- End stop on the rear of a solenoid plunger.
- Datum: the plunger's rear end face. The plunger is 12.9 mm across, with an M4 thread 9 deep in that face.
- In front, a return spring (13.5 inside, 15.3 outside) pushes on the collar with 2 to 9.3 N.
- Round the spring, a rubber ring (16.5 inside, 22 outside) stops the collar at the end of the stroke.
- The robot's outline ends 5.5 behind the datum.
- A second plunger runs parallel, 25 away, with the same parts.
- Worst case: a kick that misses the ball brings 2.2 J, which squeezes the rubber by 2.4 mm.
- Quantity: 32 a year.

One flat face has to serve both spring and rubber. A disc of 22 mm covers the rubber ring fully and leaves 3 mm to the collar on the next plunger.

I turn it from 7075-T6, which keeps the moving mass low. It is 4 mm thick. A recess 13 mm across and 1 deep fits over the plunger's end and centres it, and the spring sits just outside that recess.

An M4 countersunk screw holds it. The head lies flush, so the collar ends 3 behind the datum, well inside the outline. Under the cone 0.7 mm of plain hole remains.

A missed kick means 2.2 J / 2.4 mm, about 900 N on average, which pulls on the screw: 900 / 8.8 = 102 MPa. Even at twice that in the peak, the screw holds.

The part in CadQuery (millimetres):

```python
"""Collar. Its origin is on its front face and z points to the rear; the plunger's end face, the brief's datum, lies at z = 1."""

import cadquery as cq

CLEAR = {1.6: 1.8, 2: 2.2, 2.5: 2.7, 3: 3.2, 4: 4.3, 6: 6.4}
SINK = 2.24  # ISO 10642 head, in screw diameters
LEAD_IN = 0.3
PLUNGER_BORE = 13
SEAT = 1
COLLAR = (22, 4)

result = (
    cq.Workplane("XY")
    .circle(COLLAR[0] / 2)
    .extrude(COLLAR[1])
    .faces(">Z")
    .edges()
    .chamfer(LEAD_IN)
    .faces(">Z")
    .workplane()
    .cskHole(CLEAR[4], SINK * 4, 90)
    .faces("<Z")
    .workplane()
    .hole(PLUNGER_BORE, SEAT)
)
```
